- Hangs one end of a level guide rail from a workstation's overhead frame; four hold the whole arm, so 800 are needed a year.
- Datum: the centre line of the rail's flat back, which faces the frame side.
- Rail: takes M5 slot nuts along that centre line.
- Frame: a 30 mm profile whose slot, for M6 slot nuts, runs 46 mm above the rail's lowest position.
- The rail must be adjustable upward by at least 15 mm for levelling.
- A carriage runs along the rail's other side. It reaches 37.5 mm above the rail's centre and comes within 2 mm of the plane of the rail's back, so with the rail raised it passes over the frame's screws.
- On one rail the carriage also bears a lead carrier, a sheet arm that runs out beneath the rail and passes under one of the brackets. Its upper edge is 28 mm below the rail's centre.
- Room along the rail: 47 mm, between a trough and an end stop.
- Load: up to 80 N of weight, and 35 N square to the rail's back.

The two faces it joins are parallel, so a flat plate does the job: 6061-T6, 65 x 35 x 6 mm, milled and anodised. At 35 mm wide it fits the 47 mm gap.

Two slots 5.5 mm wide let the M5 screws move 16 mm, more than the 15 mm asked. They are 20 mm apart along the rail, so the pair also stops the rail from tipping. Two 6.6 mm holes at the same spacing take the frame's M6 screws.

The lead carrier keeps the slots from being longer. The plate ends 10 mm below the rail's lowest position, so with the rail raised 16 mm it reaches 26 mm below the rail's centre, and the carrier passes 2 mm below it. With 22 mm of movement the plate would reach 32 mm below, and the carrier would run into it by 4 mm.

The carriage decides the screw seats. A button head M6 is 3.3 mm high and the carriage passes at 2 mm. Counterbores 11 mm wide and 2.5 mm deep leave 0.8 mm of head standing out, so the carriage clears it by 1.2 mm at every height. There are 3.5 mm of plate left under the head. A cap head would not clear.

CAD program (CadQuery, mm):

```python
"""Hanging bracket. In the rail's frame: x up, its face on the rail's back."""

import cadquery as cq

BRACKET_W = 35
BRACKET_T = 6
BRACKET_LOW = -10
BRACKET_TOP = 55
BRACKET_PITCH, BRACKET_HOLE, BRACKET_SLOT = 20, 46, 16  # frame holes and levelling slots, short enough for the lead carrier to pass below the plate
BRACKET_SEAT, BRACKET_SINK = 11, 2.5  # for ISO 7380 M6 heads, which the carriage passes when the rail is levelled upward
CLEAR = {3: 3.4, 4: 4.5, 5: 5.5, 6: 6.6}  # ISO 273, medium


result = (
    cq.Workplane("XY")
    .moveTo((BRACKET_LOW + BRACKET_TOP) / 2, 0)
    .rect(BRACKET_TOP - BRACKET_LOW, BRACKET_W)
    .extrude(-BRACKET_T)
    .edges("|Z")
    .fillet(3)
    .faces(">Z")
    .workplane(origin=(0, 0, 0))
    .pushPoints([(BRACKET_SLOT / 2, s * BRACKET_PITCH / 2) for s in (1, -1)])
    .slot2D(BRACKET_SLOT + CLEAR[5], CLEAR[5])
    .cutBlind(-BRACKET_T)
    .pushPoints([(BRACKET_HOLE, s * BRACKET_PITCH / 2) for s in (1, -1)])
    .cboreHole(CLEAR[6], BRACKET_SEAT, BRACKET_SINK)  # M6, into slot nuts of the workstation's frame
)
```
